- This part joins a bought tyre to the gear motor's shaft on a 60 kg indoor robot.
- Tyre: polyurethane, 150 mm outside, 120 mm bore, 34 mm wide.
- Shaft: 20 mm diameter and 25 mm long from a 25 mm shoulder, which is the datum. It has a 6 x 6 x 20 mm parallel key standing 2.5 mm proud, and an M6 thread in its end.
- A washer, 28 mm across and 3 mm thick, goes under the end screw and must pull the hub against the shoulder.
- Loads: 10 N m peak torque both ways; 300 N on the wheel, and twice that as a shock.
- The tyre must run true with the shaft.
- Forty are needed each year.

Tyre seat and bore have to share one axis, so both are turned in one chucking from 6061-T6 bar. The rim is 120 mm across and 34 mm wide, to match the tyre, which is bonded on.

A recess 30 mm wide and 8 mm deep takes the washer. It leaves 26 mm of hub on a 25 mm shaft, so the washer bears on the hub and not on the shaft's end. The recess also sinks washer and screw head, so that only about 1 mm stands out of the wheel.

The keyway is broached right through, to 12.8 mm from the axis, 0.3 mm clear of the key's top. At 10 N m the key pushes with 1,000 N. On 14 mm of straight flank, 2.5 mm high, that is 29 MPa.

Six 25 mm holes on a 74 mm circle take out weight. They leave webs 12 mm wide between them and 10.5 mm under the tyre.

The part in CadQuery (millimetres):

```python
"""Wheel hub."""

import cadquery as cq

WHEEL_W = 34
RIM_D = 120
RIM_HOLES = (74, 25)
AXLE_D = 20
HUB_RECESS = (30, 8)
KEY_W = 6
KEY_TOP = 12.8

bore, rim, recess, floor = AXLE_D / 2, RIM_D / 2, HUB_RECESS[0] / 2, WHEEL_W - HUB_RECESS[1]

# The half section of the hub, from (radius, z) corners, turned about z
hub = (
    cq.Workplane("XZ")
    .polyline([
        (bore, 0.5), (bore + 0.5, 0), (rim - 1, 0), (rim, 1),
        (rim, WHEEL_W - 1), (rim - 1, WHEEL_W), (recess + 0.5, WHEEL_W), (recess, WHEEL_W - 0.5),
        (recess, floor), (bore, floor),
    ])
    .close()
    .revolve(360, (0, 0, 0), (0, 1, 0))
)

rim_holes = (
    cq.Workplane("XY")
    .polarArray(RIM_HOLES[0] / 2, 30, 360, 6)
    .circle(RIM_HOLES[1] / 2)
    .extrude(WHEEL_W)
)
keyway = cq.Workplane("XY").box(KEY_TOP, KEY_W, WHEEL_W, centered=(False, True, False))

result = hub.cut(rim_holes).cut(keyway)
```
